Eight equal rails, four at floor level and four under the roof, tie the posts along the front and rear of the service cabinet. I want one part for all eight places: 480 a year.

- **Posts:** mild steel, 1,325 mm apart between faces, 60 mm wide along the wall. The rails are joined to them for good.
- **Doors and panels:** their outer faces lie 20 mm ahead of the rail's.
- **Guard lock:** it hangs under one upper rail, 365 mm from the left post, where two doors meet. Its base is 86 × 36 mm, with two M4 screws 64 mm apart that reach 6 mm into the rail.

**Load:** the worst place is at floor level. A middle post brings down about 5.5 kN, an estimate, but has no foot under it. The nearest feet stand under the next post, 1,385 mm to one side, and under the rail, 410 mm to the other.

The hall is dry.

The lower rails work as beams, because the middle post has no foot of its own. Its load bends them with 5,500 N × 1,385 × 410 / 1,795 = 1.74 kN·m. A square tube of 60 × 60 × 3 mm has a section modulus of 11,700 mm³, so the stress is 149 MPa, under two thirds of the 235 MPa yield of S235.

The tube is sawn square to 1,325 mm, so its ends butt on their faces and are welded there. S235 suits that, and the frame is powder coated afterwards.

Two M4 threads in the lower wall take the guard lock. They lie 333 and 397 mm from the left end, either side of the doors' seam. The 3 mm wall gives each about four turns, and the screws' tips pass into the hollow.

Only one rail uses these threads. All eight have them, so there's one part to saw and stock, and none can be put in the wrong place.

CAD program (OpenSCAD, mm):

```openscad
/* Service side rail. */

$fn = 96;
eps = 0.01;

RAIL = [60, 60, 3];  // width, height, wall
BAR = RAIL[0];

REACTOR_X1 = 4595;
SERVICE_X0 = REACTOR_X1;
SERVICE_X1 = 7425;
SERVICE_POST_X = [SERVICE_X0 + BAR / 2, (SERVICE_X0 + SERVICE_X1) / 2, SERVICE_X1 - BAR / 2];
SERVICE_BAY = SERVICE_POST_X[1] - SERVICE_POST_X[0] - BAR;
SERVICE_NARROW_DOOR_WIDTH = 365;
GUARD_LOCK_X = SERVICE_POST_X[1] + BAR / 2 + SERVICE_NARROW_DOOR_WIDTH;
INTERLOCK_SCREWS = spaced(2, 64);
INTERLOCK_THREAD_D = 4;

function spaced(count, pitch) = [for (k = [0 : count - 1]) (k - (count - 1) / 2) * pitch];

function interlock_holes(xs, middle = 0) =
    [for (x = xs, k = INTERLOCK_SCREWS) [x + k - middle, 0, INTERLOCK_THREAD_D]];

module rounded(w, h, r) {
    offset(r = r) square([w - 2 * r, h - 2 * r], center = true);
}

module hollow_section(section) {
    w = section[0];
    h = section[1];
    wall = section[2];
    difference() {
        rounded(w, h, 2 * wall);
        rounded(w - 2 * wall, h - 2 * wall, wall);
    }
}

// Hollow section along x about its middle, with holes [x, y, d] in its -z wall.
module box_tube(length, section = RAIL, bottom = []) {
    difference() {
        rotate([90, 0, 90])
            linear_extrude(length, center = true)
                hollow_section(section);
        for (hole = bottom)
            translate([hole[0], hole[1], -section[1] / 2 - eps])
                cylinder(d = hole[2], h = 2 * section[2] + eps);
    }
}

module service_side_rail() {
    box_tube(SERVICE_BAY,
        bottom = interlock_holes([GUARD_LOCK_X], (SERVICE_POST_X[1] + SERVICE_POST_X[2]) / 2));
}

service_side_rail();
```
